Three small valves keep an air-floated table level. Design the body in which the valve's spool slides upright.

Heights are from the line of two M5 threads, 30 mm apart, in the 6 mm wall of the rail that carries the valve. The hardened spool is 5.99 mm in diameter and ground to suit its bore. At mid-float its lower land is full from -9 to -7, with 3 mm metering cones above and below. A 4 mm neck follows from -4 to 9, then an upper land to 14.5, and a 4 mm stem that the table pushes. A spring 14 mm long stands under the spool, whose lower end is at -12.

The spool moves 3 mm each way, and should be stopped soon after that when rising. Pushed down, it joins supply to isolator; let up, it vents the isolator downward. Covers 2 mm thick close both ends with M3 screws 19 mm apart. Both hoses have M5 fittings with 10 mm hexagons. Dry air, 5.5 bar; 36 bodies a year.

The body has to put two ports in the right places beside a sliding spool, and hold a bore that seals without rubber. It is a brass block of 44 x 25 x 44 mm. Brass cuts cleanly, doesn't rust and runs well against hardened steel. The 6 mm bore is reamed and honed, and the spool is ground to it with about 0.01 mm of play.

The isolator's port is at -8, in the middle of the lower land. Its 1.5 mm drilling is covered by the 2 mm land with 0.25 mm to spare on each side. The supply port is at 5, where it faces the neck through the whole stroke. That sets the ports 13 mm apart, enough for the fittings' hexagons.

The block ends at -26, where the spring stands, and at 18, where the cover stops the spool after 3.5 mm of rise. From the front to the bore there are 9.5 mm, so the M5 threads end before they break into it. M5 x 30 screws pass through the 25 mm depth and grip 5 mm of the rail's wall.

CAD program (FreeCAD, mm):

```python
"""Valve body. Heights here are from the block's middle, 4 mm below the line of the rail's M5 threads."""

import math

import FreeCAD as App
import Part
from FreeCAD import Vector

UP = Vector(0, 0, 1)
DOWN = Vector(0, 0, -1)
BACK = Vector(0, 1, 0)


def about(half, middle=0):
    return (middle - half, middle + half)


def grid(xs, ys, zs):
    """Every point with one of these x, y and z."""
    xs, ys, zs = (v if isinstance(v, tuple) else (v,) for v in (xs, ys, zs))
    return [Vector(x, y, z) for x in xs for y in ys for z in zs]


QUARTER, QUARTER_PITCH = 6.35, 1.27  # 1/4-20 UNC
PITCH = {2: 0.4, 3: 0.5, 4: 0.7, 5: 0.8, 6: 1, 8: 1.25, 12: 1.75, QUARTER: QUARTER_PITCH}
CLEAR = {3: 3.4, 4: 4.5, 5: 5.5, 6: 6.6, QUARTER: 7, 8: 9}
TAP_DRILL, POINT = {3: 2.5, 4: 3.3, 5: 4.2, 6: 5, 8: 6.8, 12: 10.2}, math.tan(math.radians(31)) / 2  # a drill's point, in diameters
LEAD_IN = 0.8
VALVE_W = 44
VALVE_D = 25
VALVE_H = 44
VALVE_SCREW_X, VALVE_PORTS, VALVE_BORE, VALVE_FLOOR = 15, (-4, 9), 6, -VALVE_H / 2
VALVE_CAP_SCREWS = about(9.5)
VALVE_DROP = 4


def holes(d, depth, places, way=DOWN):
    return [Part.makeCylinder(d / 2, depth, p, way) for p in places]


def cones(mouth, tip, depth, places, way):
    return [Part.makeCone(mouth / 2, tip / 2, depth, p, way) for p in places]


def drillings(d, depth, places, way=DOWN):
    """Blind holes that end in the drill's point."""
    ends = [p + way * depth for p in places]
    return holes(d, depth, places, way) + cones(d, 0, POINT * d, ends, way)


def taps(size, depth, places, way=DOWN, past=3):
    """Blind tapped holes, drilled `past` pitches deeper than their thread."""
    drilled = drillings(TAP_DRILL[size], depth + past * PITCH[size], places, way)
    return drilled + holes(size, depth, places, way)


def seats(d, depth, places, way=DOWN):
    """Bores with a lead-in."""
    return holes(d, depth, places, way) + cones(d + 2 * LEAD_IN, d, LEAD_IN, places, way)


def make_valve_body():
    ports = grid(0, -VALVE_D / 2, VALVE_PORTS)
    body = Part.makeBox(VALVE_W, VALVE_D, VALVE_H, Vector(-VALVE_W / 2, -VALVE_D / 2, VALVE_FLOOR))
    cuts = seats(VALVE_BORE, VALVE_H, grid(0, 0, VALVE_H / 2))  # honed
    cuts += holes(CLEAR[5], VALVE_D, grid(about(VALVE_SCREW_X), -VALVE_D / 2, VALVE_DROP), BACK)
    cuts += taps(5, 5.5, ports, BACK)
    cuts += holes(1.5, VALVE_D / 2, ports, BACK)
    cuts += taps(3, 6, grid(VALVE_CAP_SCREWS, 0, VALVE_H / 2))
    cuts += taps(3, 6, grid(VALVE_CAP_SCREWS, 0, VALVE_FLOOR), UP)
    for tool in cuts:
        body = body.cut(tool)
    return body.removeSplitter()


result = make_valve_body()
Part.show(result)
```
